A robot arm stands on four upright legs of 120 mm square tube with 12 mm corner radii. This piece ties two neighbouring legs together, centred on them 490 mm above the floor, where their facing sides are 530 mm apart. When the arm slews with up to 6 kN m the legs sway, and each end of the piece has to pass about 1.5 kN m into its leg. The stand is painted and works in a dusty hall; 1,200 pieces are needed a year.

The piece has to be stiff in bending both ways and easy to join to a flat tube face. Square tube of S235, 100 × 6, does both. Its section modulus is about 62 cm³, so 1.5 kN m gives 24 MPa.

I keep it narrower than the leg. At 100 mm it leaves a 10 mm ledge on each side for a fillet weld, and its sides land almost on the flat of the leg. A 120 mm tube would end on the leg's round corners and leave a gap to fill.

It is sawn square to 530 mm, with no other shaping at the ends. Welding all round closes both ends, so an 8 mm hole at mid-length lets the hot air out.

The part in build123d (millimetres):

```python
"""Middle rail, drawn on end: z runs along it from one sawn end. In the stand it lies level, with +x and the vent hole facing the floor."""

import math
from build123d import *

def rectangle(u0, u1, v0, v1, radius=0):
    return [(u0, v0, radius), (u1, v0, radius), (u1, v1, radius), (u0, v1, radius)]


LEG, LEG_AT, TUBE_WALL, TUBE_R = 120, 325, 6, 12
MID_RAIL = 100
RAIL_L = 2 * LEG_AT - LEG
VENT_D = 8
DOWN = (Align.CENTER, Align.CENTER, Align.MAX)
CUT = Mode.SUBTRACT


def front(x, way=1, at=(0, 0)):
    """The plane at x through (y, z), facing +x (way 1) or -x (way -1)."""
    return Plane((x, *at), x_dir=(0, way, 0), z_dir=(way, 0, 0))


def outline(corners, plane=Plane.XY):
    """A sketch of straight sides and round corners."""
    points, turns = [Vector(c[0], c[1]) for c in corners], []
    for k, (corner, p) in enumerate(zip(corners, points)):
        radius = corner[2] if len(corner) > 2 else 0
        a, b = (points[k - 1] - p).normalized(), (points[(k + 1) % len(points)] - p).normalized()
        half = math.radians(a.get_angle(b)) / 2
        turns.append([p + a * radius / math.tan(half), p + (a + b).normalized() * radius * (1 / math.sin(half) - 1), p + b * radius / math.tan(half)] if radius else [p])
    with BuildSketch(plane) as sketch:
        with BuildLine():
            for before, turn in zip(turns[-1:] + turns, turns):
                Line(before[-1], turn[0])
                if len(turn) > 1:
                    ThreePointArc(*turn)
        make_face()
    return sketch.sketch


def centred(size, radius=0):
    return rectangle(-size[0] / 2, size[0] / 2, -size[1] / 2, size[1] / 2, radius)


def drill(diameter, depth):
    Cylinder(diameter / 2, depth, align=DOWN, mode=CUT)


side = MID_RAIL
length = RAIL_L

with BuildPart() as tube:
    extrude(outline(centred((side, side), TUBE_R)), length)
    extrude(outline(centred((side - 2 * TUBE_WALL,) * 2, TUBE_R - TUBE_WALL)), length, mode=CUT)
    with Locations(front(side / 2, 1, (0, length / 2))):
        drill(VENT_D, TUBE_WALL)

result = tube.part
```
